- Keeps a bundle of hydraulic hoses against the inside of a hull wall, away from a hot engine bay.
- Datum: inner face of the wall, which is 6 mm plate.
- The bundle reaches 114 mm from the wall and is up to 150 high. It runs horizontally.
- A heat shield stands 137 from the wall and must not be touched.
- The wall can be reached from both sides.
- About 4 kg of hose hangs on each guide. With threefold shocks that is 120 N downward.
- Oil mist, heat and constant vibration; no sharp edges toward the hoses.
- 100 a year.

Hoses chafe on edges, so I use round bar: 8 mm S235, bent into a staple. Two bends of 14 mm centreline radius need no tool beyond a bar bender.

The legs are 170 apart on centre, which leaves 162 for a 150 bundle. They are 125 long including the 6 mm that sits in the wall. The crossbar's near side is then 115 from the wall, just past the hoses, and its far side is 123 out, 14 short of the shield.

Each leg end goes into a hole and is plug-welded from outside, so the holes locate the guide without a jig. If the lower leg carried it all as a free cantilever, 120 N × 57 mm on a section modulus of 50 mm³ would give 137 MPa, which S235 carries.

The model, in build123d:

```python
"""Hose guide. A staple of round bar that keeps the hoses against the hull side, clear of the engine.
x = 0 is the wall's outer face, where the legs end flush, so its inner face is at x = 6; y is upright, and the hoses run along z."""

from build123d import *

STAPLE_D = 8
STAPLE_R = 14
STAPLE_REACH = 125
STAPLE_SPAN = 170


class Discs(BaseSketchObject):
    """Circles of one diameter at the given centres."""

    def __init__(self, d, *centres, mode=Mode.ADD):
        super().__init__(Compound([Pos(*c) * Face(Wire.make_circle(d / 2)) for c in centres]), 0, None, mode)


with BuildPart() as guide:
    with BuildLine() as path:
        FilletPolyline((0, -STAPLE_SPAN / 2), (STAPLE_REACH, -STAPLE_SPAN / 2), (STAPLE_REACH, STAPLE_SPAN / 2), (0, STAPLE_SPAN / 2), radius=STAPLE_R)
    with BuildSketch(Plane.YZ):
        Discs(STAPLE_D, (-STAPLE_SPAN / 2, 0))
    sweep(path=path.line)

result = guide.part
```
